Four shafts, for two levers and two pointers, leave the breaker's gas-filled mechanism through the front of its cover. Each passage must be gas-tight while the shaft turns.
- Shaft: stainless, 13.95 mm, carried by bushes inside. It turns up to 50 degrees, for 10,000 operations.
- Cover: 2.5 mm steel with an 18 mm hole. Round it, three M6 studs stand on a 27 mm radius; each has a foot 9 mm across and 1 mm high.
- The hole may lie 0.8 mm off the shaft's axis. As the cover breathes, it tilts by up to 0.9 degrees.
- Stock O-rings: 13.6 x 2.5 mm and 30 x 2.5 mm.
- Levers and pointers sit on the shaft 17 mm in front of the cover. The nearest other shaft with the same fitting is 77 mm away.
- Gas up to 0.2 bar, 0.6 bar in a fault; rain outside.
- 4,000 a year.

The bushes guide the shaft, so this part should only seal and must follow it. The bore is 14.2 mm over a length of 15 mm. Its 0.25 mm of play allows 0.25 / 15, or about 0.95 degrees, of tilt. The stud holes are 7.6 mm, so the gland shifts 0.8 mm each way and centres itself on the shaft before the nuts are tightened.

One O-ring seals on the cover, in a face groove 1.9 mm deep that squeezes it by 24%. The other seals on the turning shaft. Its groove, 18.2 mm in diameter, squeezes it by only 15%, for low friction.

The flange is 70 mm across and 5 mm thick, which leaves 7 mm to the next gland. Recesses 1.5 mm deep clear the studs' feet, so the face lies flat. The hub ends 2 mm short of the lever.

Brass C360 turns quickly and doesn't seize on stainless steel. Nickel plating protects it outdoors.

CAD program (CadQuery, mm):

```python
"""Gland. One O-ring seals on the cover, one on the shaft."""

import math
import cadquery as cq


def polar(radius, angle):
    return (radius * math.cos(math.radians(angle)), radius * math.sin(math.radians(angle)))


CLEAR = {3: 3.4, 4: 4.5, 5: 5.5, 6: 6.6, 8: 9, 10: 11, 12: 13.5, 16: 18}
STUD_COLLAR, STUD_COLLAR_H = 3, 1  # how much wider the foot of a flanged weld stud is
GLAND_D, GLAND_T, GLAND_HUB, GLAND_L = 70, 5, 26, 15
GLAND_STUDS = [polar(27, a) for a in (90, 210, 330)]
GLAND_FLOAT = 1  # its holes are so much wider, so that the shaft centres it
GLAND_BORE = 14.2  # the bushes carry the shaft; the gland may tilt one degree on it as the cover breathes
FACE_GROOVE, SHAFT_GROOVE, SHAFT_SEAL_AT = (29.2, 35.8, 1.9), (18.2, 3.4), 7  # for cords of 2.5: bore, outside, depth; outside, width


def discs(d, height, points=((0, 0),), z=0):
    return cq.Workplane("XY", origin=(0, 0, z)).pushPoints(points).circle(d / 2).extrude(height)


def stud_holes(piece, d, points, wider=0):
    """Holes through the flange, with room for the stud collars underneath."""
    return (
        piece
        .cut(discs(CLEAR[d] + wider, GLAND_L, points))
        .cut(discs(d + STUD_COLLAR + 1 + wider, STUD_COLLAR_H + 0.5, points))
    )


flange = discs(GLAND_D, GLAND_T).faces(">Z").edges().chamfer(1)
hub = discs(GLAND_HUB, GLAND_L).faces(">Z").edges().chamfer(0.5)

gland = (
    flange.union(hub)
    .cut(discs(GLAND_BORE, GLAND_L))
    .faces("<Z").edges(cq.selectors.RadiusNthSelector(0)).chamfer(1)
)

face_groove = (
    cq.Workplane("XY")
    .circle(FACE_GROOVE[1] / 2)
    .circle(FACE_GROOVE[0] / 2)
    .extrude(FACE_GROOVE[2])
)
shaft_groove = discs(SHAFT_GROOVE[0], SHAFT_GROOVE[1], z=GLAND_L - SHAFT_SEAL_AT - SHAFT_GROOVE[1] / 2)
gland = gland.cut(face_groove).cut(shaft_groove)

result = stud_holes(gland, 6, GLAND_STUDS, GLAND_FLOAT)
```
